This is the upper floor of a cleaning robot. It bears a full 10-litre water tank and ties the posts together. 2,000 a year, in damp air.

Origin at the robot's centre, x right, y rearward, in mm.

- Posts below, M6: (±158,52), (±158,100), (±125,−146).
- Handle brackets stand on the four rear posts. A 200 N push 501 above the deck pulls about 1.05 kN at a post.
- The tank's tray rests on feet at x ±30 and ±120, y −110 and −20, with 120 N in all.
- Cover flanges lie on top and are held by M4 screws at (±191,−50), (±60,−191), (±191,86), (±60,191). The covers' inner faces are 197.5 out, with corners turning about (±86,±86).
- A second tank lifts out through the deck. There it measures 265.5 × 143.5, centred on (0,92), with corner radii of 20 in front and 48 behind.
- A camera bracket hangs below, M4 at (±30,−160).
- An 8 mm water tube passes at (155,26), cables at (±158,76).

A flat plate does all of this, so it is laser cut from 2.5 mm S355 and zinc plated, with no bends. The handle's pull does not rest on the sheet alone: the bracket's foot and the post clamp the deck between them, and the M6 screws carry the 1.05 kN straight into the posts.

Eight M4 holes for the covers are tapped in the sheet. At 0.7 mm pitch, 2.5 mm gives three and a half threads, enough for plastic flanges, and no loose nuts are needed behind closed covers.

The plate is 392 mm square with 110 mm corner radii, 1.5 mm inside the covers. The tank's opening is 267.6 × 145.6 mm, about 1 mm clear all round.

Slots of 14 × 24 mm between the rear posts take the cables in grommets, and a 16 mm hole passes the water tube. A further opening, 210 × 66 mm, lies under the front tank.

The part in CadQuery (millimetres):

```python
"""Tank deck. Its heights are measured from the ground under the robot."""

import cadquery as cq

SIDES = (-1, 1)
CLEAR = {3: 3.4, 4: 4.5, 5: 5.5, 6: 6.6, 8: 9}  # clearance holes by thread
CORNER = 86  # the deck's outer corners turn about (+-CORNER, +-CORNER), as the covers' do
SCREW_HALF = 191  # the line of the screws round the tank deck
TRAY_SCREWS = [(s * x, y) for x, y in ((SCREW_HALF, -50), (60, -SCREW_HALF)) for s in SIDES]
HEAD_SCREWS = [(s * x, y) for x, y in ((SCREW_HALF, 86), (60, SCREW_HALF)) for s in SIDES]
VALVE_X = 155
FEED_Y = 26
TANK_DECK_Z0 = 497.5
TANK_DECK_Z1 = 500
HEAD_POSTS, FRONT_POSTS = [(s * 158, y) for s in SIDES for y in (52, 100)], [(s * 125, -146) for s in SIDES]
BIN_X = 135
BIN_Y0 = 18
BIN_Y1 = 166
BIN_R = 50
CAMERA_FEET = [(s * 30, -160) for s in SIDES]
RISER = (158, 76)
RISER_SLOT = (14, 24)

half = 196
thick = TANK_DECK_Z1 - TANK_DECK_Z0
by = 1.2


def block(u0, u1, v0, v1):
    """A rectangular block as thick as the deck."""
    return (
        cq.Workplane("XY", origin=((u0 + u1) / 2, (v0 + v1) / 2, TANK_DECK_Z0))
        .rect(u1 - u0, v1 - v0)
        .extrude(thick)
    )


bin_opening = (
    block(-BIN_X + by, BIN_X - by, BIN_Y0 + by, BIN_Y1 - by)
    .edges("|Z and <Y").fillet(22 - by)
    .edges("|Z and >Y").fillet(BIN_R - by)
)
front_opening = block(-105, 105, -98, -32).edges("|Z").fillet(12)

result = (
    block(-half, half, -half, half)
    .edges("|Z").fillet(half - CORNER)
    .faces(">Z").workplane(origin=(0, 0, TANK_DECK_Z1))
    .pushPoints(HEAD_POSTS + FRONT_POSTS).hole(CLEAR[6])
    .pushPoints([(VALVE_X, FEED_Y)]).hole(16)
    .pushPoints(CAMERA_FEET).hole(CLEAR[4])
    .pushPoints(TRAY_SCREWS + HEAD_SCREWS).hole(4)
    .pushPoints([(s * RISER[0], RISER[1]) for s in SIDES])
    .slot2D(RISER_SLOT[1], RISER_SLOT[0], 90)
    .cutBlind(-thick)
    .cut(bin_opening)
    .cut(front_opening)
)
```
